A drone's winch must know when its line goes slack. Design the lever that feels this.

Datum: the lever's pivot, a 2 mm cross pin. Sideways distances are from the line, with right and left as seen from the front. The pin sits between two cheeks, with 3.6 mm free between them, from 5.2 to 8.8 mm to the right. A flat lid lies 4 mm above the pivot, with a pocket over the spring, 5.3 mm across and 4.6 mm deep. The line, up to 1.3 mm thick, runs fore and aft; 22 mm ahead of the pivot its top is about 2 mm below pivot level when the drum is full, and 6 mm when empty.

A Hall sensor behind a wall, 8.2 mm to the left, reads a 6 x 3 mm disc magnet that must pass 22 mm ahead of the pivot and 2.5 mm below it. A coil spring, 4.5 mm outside with 0.3 mm wire, pushes down with 1.1 N, 8 mm ahead of the pivot.

The lever needs a swing of 6° up and 30° down, with stops. Wet. 100 a year.

The lever has to feel the line from above and carry a magnet past it to the far side. I put both on one cross bar, 3.2 mm thick and 22 mm ahead of the pivot. The spring's 1.1 N at 8 mm becomes 0.4 N there, light enough for a taut line to hold up.

The arm is 3 mm wide between the cheeks, with a 2.3 mm hole for the pin in a 5.2 mm hub. A peg of 3.4 mm keeps the spring in place. The bar ends in a cup for the magnet, open toward the sensor, with its face 0.6 mm from the wall when the lever stands square. The pin's 0.3 mm of play in a hole 3 mm long lets the lever lean by about 5°, which is 2 mm at the cup, so it can touch the wall. The running line drags it there with some 0.1 N at 7 mm from the arm, or 0.03 N at the cup, and the rubbing from that is too little to hold the lever up.

The lid serves as both stops. A tail 5.2 mm long behind the pivot meets it at 30° down, and the front end meets it at about 6° up, so no extra piece is needed.

Cup, peg and bar point three ways on a piece about 31 mm long, so I sinter it in PA12.

The model, in build123d:

```python
"""Line feeler. A spring presses its bar on the line, and it carries a magnet past the Hall sensor behind the wall.

The pivot lies on the X axis, the line runs at x = 11.8, and ahead is -Y.
"""

from build123d import *

CUT = Mode.SUBTRACT
UP = (Align.CENTER, Align.CENTER, Align.MIN)
ALONG_X = Rot(0, 90, 0)
FEELER_X = (17.3, 20.3)
FEELER_L = 22
FEELER_T = 3.2
FEELER_TAIL = 5.2
SPRING_ARM = 8
SPRING_D = 4.5
SPRING_WIRE = 0.3
MAGNET_X, MAGNET_DROP = 4.2, 2.5


def rounds(places, d, z0, z1, mode=Mode.ADD):
    """A post, or a hole, from z0 to z1 at each place."""
    with Locations(*places), Locations((0, 0, min(z0, z1))):
        Cylinder(d / 2, abs(z1 - z0), align=UP, mode=mode)


def blocks(places, x, y, z, mode=Mode.ADD):
    """A block between the given limits at each place."""
    with Locations(*places), Locations((sum(x) / 2, sum(y) / 2, sum(z) / 2)):
        Box(abs(x[1] - x[0]), abs(y[1] - y[0]), abs(z[1] - z[0]), mode=mode)


def around(width):
    return -width / 2, width / 2


HERE = [Location()]
SPRING_SEAT = Pos(sum(FEELER_X) / 2, -SPRING_ARM, FEELER_T / 2)  # on the feeler

bar, cup = [Pos(0, -FEELER_L, 0) * ALONG_X], [Pos(0, -FEELER_L, -MAGNET_DROP) * ALONG_X]
with BuildPart() as feeler:
    blocks(HERE, FEELER_X, (-FEELER_L, FEELER_TAIL), around(FEELER_T))
    rounds([ALONG_X], FEELER_T + 2, *FEELER_X)
    rounds(bar, FEELER_T, MAGNET_X + 3.5, FEELER_X[1])
    rounds([SPRING_SEAT], SPRING_D + 1, -FEELER_T, 0)
    rounds([SPRING_SEAT], SPRING_D - 2 * SPRING_WIRE - 0.5, 0, 2)
    rounds(cup, 8, MAGNET_X, MAGNET_X + 4)
    rounds(cup, 6.2, MAGNET_X, MAGNET_X + 3, CUT)
    rounds([ALONG_X], 2.3, *FEELER_X, CUT)

result = feeler.part
```
